- Last gear of a robot's wrist bend, and one of the wrist's two pivots. Rated 15 N·m, peak 45; no play up to 20.
- Distances run outward along the bend axis from the wrist centre.
- Wrist housing: seat at 37, in a 32 mm recess 3 mm deep, with a 0.5 mm lead-in at its mouth; four M5 on a 24 mm circle, with a 4 mm dowel midway.
- Shaft seal for 35 mm, from 42.5 to 46.5. Ball bearing 35 × 47 × 7, from 47 to 54.
- Pinion: module 1, 20 teeth, from 55 to 68.5, axis 48 mm away.
- A second toothed ring, 4 mm wide with a 40 mm bore, turns slightly against this wheel's outer face. Eight springs of 95 N, 6 mm thick, lie between them at radius 28, half in each. A retaining ring 0.8 mm thick holds it, 2 mm out from that face.
- Greased; tooth flanks can't be ground.
- 500 a year.

Wheel and pivot are one piece of 16MnCr5, so no joint between them can work loose. An axis distance of 48 mm with 20 pinion teeth calls for 76 here.

Hobbed flanks alone would leave play. The sprung ring closes it: 8 × 95 N × 28 mm = 21 N·m, just over the 20 asked. The wheel is 9 mm wide, and its spring pockets are 3.1 mm deep. A grooved 40 mm hub carries ring and retainer. A 3 mm hole takes a pin that keeps the springs wound until the teeth mesh.

At the inner end a 32 mm pilot enters the housing, and a cone up to 35 mm opens the seal's lip during assembly. Four M5 at about 10 kN, 12 mm from the axis, hold 72 N·m with friction of 0.15. Their heads are sunk into the hub.

The toothed part is case-hardened, and so is the pivot's 35 mm seat, since the seal's lip runs on it; the pilot stays soft. Seat and hub are ground.

The model, in CadQuery:

```python
"""J5 output wheel."""

import math
import cadquery as cq

METRIC = {5: dict(clear=5.5, sink=10)}  # ISO 4762 screws and their holes
SLIP = 0.04
BACKLASH, DRILL_POINT = 0.05, 140  # of a module; degrees


def polar(radius, angle):
    return radius * math.cos(math.radians(angle)), radius * math.sin(math.radians(angle))


def tip(gear):
    return gear["module"] * (gear["teeth"] + 2)


def journal(d):
    """The k5 seat that grips a bearing's turning inner ring."""
    return d + (0.004 if d <= 18 else 0.008)


SIDE = 54
J5_OUTPUT = dict(module=1, teeth=76, z0=55.5, z1=64.5)
RING_HUB_D = 40
RING_HUB = 4
RING_RECESS = (45, 2)
RETAINER, RETAINER_GROOVE = (39, 44, 0.8), 1  # bore, outside, thickness; the groove's width
RING_SPRING = dict(wire=1.2, outer=6, active_coils=6, free_length=15.5, fitted_length=12.5, ends="closed")  # 95 N
SPRING_R = 28
SPRING_POCKET = (9.2, RING_SPRING["free_length"], 1.6, 3.1)
OUTPUT_SPRINGS = 8
POCKET_SHIFT = (RING_SPRING["free_length"] - RING_SPRING["fitted_length"]) / 2


def with_hub(profile):
    """A wheel's profile, with the grooved hub on which its ring turns."""
    r, z = (RING_HUB_D - SLIP) / 2, profile[-1][1]
    low, high = z + RING_RECESS[1], z + RING_RECESS[1] + RETAINER_GROOVE
    return [*profile, (r, z), (r, low), (RETAINER[0] / 2, low), (RETAINER[0] / 2, high), (r, high), (r, z + RING_HUB - 0.3), (r - 0.3, z + RING_HUB)]


TRUNNION_D = 35
TRUNNION_X = 37
TRUNNION_CIRCLE = 24
OUTPUT_SCREW_X = 59
TRUNNION_PILOT, TRUNNION_CONE = 32, (39.5, 43)  # a cone of 23 degrees, from x to x, opens the seal's lip as a trunnion goes in
SHIM = (35.1, 38.5, 0.5)  # bore, outside, thickness of a shim at the wrist's other pivot; here only its outside is used, for the bearing's shoulder
EDGE = 0.3

pilot_r, shoulder_r, tip_r = (TRUNNION_PILOT - SLIP) / 2, SHIM[1] / 2, tip(J5_OUTPUT) / 2
J5_OUTPUT_BLANK = with_hub([
    (pilot_r - EDGE, TRUNNION_X),
    (pilot_r, TRUNNION_X + EDGE),
    (pilot_r, TRUNNION_CONE[0]),
    (journal(TRUNNION_D) / 2, TRUNNION_CONE[1]),
    (journal(TRUNNION_D) / 2, SIDE),
    (shoulder_r - EDGE, SIDE),
    (shoulder_r, SIDE + EDGE),
    (shoulder_r, J5_OUTPUT["z0"]),
    (tip_r - EDGE, J5_OUTPUT["z0"]),
    (tip_r, J5_OUTPUT["z0"] + EDGE),
    (tip_r, J5_OUTPUT["z1"] - EDGE),
    (tip_r - EDGE, J5_OUTPUT["z1"]),
])
OUTPUT_END = J5_OUTPUT["z1"] + RING_HUB


def tooth_gaps(module, teeth, z0, z1):
    """Involute gaps, 20 degrees; a tooth stands on +x."""
    pitch_r = module * teeth / 2
    base_r, root_r, out_r = pitch_r * math.cos(math.radians(20)), pitch_r - 1.25 * module, pitch_r + 1.2 * module

    def involute(r):
        a = math.acos(min(base_r / r, 1))
        return math.tan(a) - a

    def half_gap(r):
        return math.degrees((math.pi / 2 + BACKLASH) / teeth - involute(pitch_r) + involute(r))

    flank = [polar(r, half_gap(r)) for r in (root_r, pitch_r, out_r)]
    other = [(x, -y) for x, y in flank]
    gap = (
        cq.Workplane("XY", origin=(0, 0, z0))
        .moveTo(*flank[0])
        .threePointArc(flank[1], flank[2])
        .lineTo(*other[2])
        .threePointArc(other[1], other[0])
        .close()
        .extrude(z1 - z0)
        .val()
    )
    return (
        cq.Workplane("XY")
        .polarArray(0, 180 / teeth, 360, teeth)
        .eachpoint(lambda loc: gap.moved(loc))
    )


wheel = (
    cq.Workplane("XZ")
    .polyline([*J5_OUTPUT_BLANK, (0, OUTPUT_END), (0, TRUNNION_X)])
    .close()
    .revolve(360, (0, 0, 0), (0, 1, 0))
)

width, length, corner, depth = SPRING_POCKET
pocket = (
    cq.Workplane("XY")
    .box(width, length, 2 * depth)
    .edges("|Z")
    .fillet(corner)
    .translate((0, POCKET_SHIFT, J5_OUTPUT["z1"]))
    .val()
)
wheel = wheel.cut(
    cq.Workplane("XY")
    .polarArray(SPRING_R, 0, 360, OUTPUT_SPRINGS)
    .eachpoint(lambda loc: pocket.moved(loc))
)

# screws
wheel = (
    wheel.copyWorkplane(cq.Workplane("XY", origin=(0, 0, OUTPUT_END)))
    .polarArray(TRUNNION_CIRCLE / 2, 45, 360, 4)
    .cboreHole(METRIC[5]["clear"], METRIC[5]["sink"], OUTPUT_END - OUTPUT_SCREW_X)
)

# reamed dowel hole
dowel_d, dowel_depth = 4, 8
core_r = (dowel_d - 0.2) / 2
wheel = wheel.cut(
    cq.Workplane("XZ", origin=(TRUNNION_CIRCLE / 2, 0, TRUNNION_X))
    .polyline([
        (0, 0),
        (dowel_d / 2, 0),
        (dowel_d / 2, dowel_depth),
        (core_r, dowel_depth),
        (core_r, dowel_depth + 1),
        (0, dowel_depth + 1 + core_r / math.tan(math.radians(DRILL_POINT / 2))),
    ])
    .close()
    .revolve(360, (0, 0, 0), (0, 1, 0))
)

# A pin through ring and wheel keeps the springs wound until the teeth are in mesh.
wheel = (
    wheel.copyWorkplane(cq.Workplane("XY", origin=(0, 0, J5_OUTPUT["z1"])))
    .pushPoints([polar(SPRING_R + 4, 180 / OUTPUT_SPRINGS)])
    .hole(3)
)

result = wheel.cut(tooth_gaps(**J5_OUTPUT))
```
